Eight times a year a robot wheel hub needs a piece on its fixed 20 mm axle that passes the clamping force of an M16 x 1.5 nut, tightened to 40 N m, from the aluminium fork leg to the inner ring of a 6204 bearing. Taking the bearing's outer face as zero, the leg starts at 13 mm, the axle's own shoulder stops at 12 mm, and a 30 x 40 x 7 mm lip seal in the turning hub cover runs on this piece from 2 to 9 mm, where the cover ends. The hub works in wet soil and dust.

The seal needs a smooth running surface that won't rust in wet soil, so this is turned from 304 stainless bar. It is 13 mm long and stands 1 mm past the axle's shoulder. The nut therefore clamps leg, spacer and bearing instead of bottoming on the axle.

The running surface is 30 mm across, with a 0.8 mm lead chamfer that lets the seal's lip ride on unharmed. At 40 N m the nut pulls about 40 / (0.2 x 0.016) = 12.5 kN. Over the 298 mm² left between the chamfers at the bearing this is 42 N/mm², which is low for the steel.

At the leg the spacer widens to a 38 mm flange, 3 mm thick. It spreads the force on the softer aluminium round the axle's slot. It also stands 1 mm off the turning cover and shields the seal from thrown soil. The 20.08 mm bore slides on by hand.

The model, in CadQuery:

```python
"""Hub spacer. The seal runs on it, and the axle nut clamps the leg against it.
z runs outward along the axle from midway between the legs: the bearing's outer face is at z = 66, the leg at z = 79."""

import cadquery as cq

FORK = 79  # half the gap between the legs
AXLE_D = 20
HUB_BEARING_Z = 66
SEAL_BORE = 30
BOSS_Z = 75

sleeve = (
    cq.Workplane("XY", origin=(0, 0, HUB_BEARING_Z))
    .circle(SEAL_BORE / 2)
    .extrude(BOSS_Z + 1 - HUB_BEARING_Z)
    .faces("<Z").edges().chamfer(0.8)
)

flange = (
    cq.Workplane("XY", origin=(0, 0, BOSS_Z + 1))
    .circle(19)
    .extrude(FORK - BOSS_Z - 1)
    .edges("%CIRCLE").chamfer(0.5)
)

result = (
    sleeve.union(flange)
    .faces(">Z").workplane(origin=(0, 0, FORK))
    .hole(AXLE_D + 2 * 0.04)
    .edges("%CIRCLE").edges(cq.selectors.RadiusNthSelector(0)).chamfer(0.3)
)
```
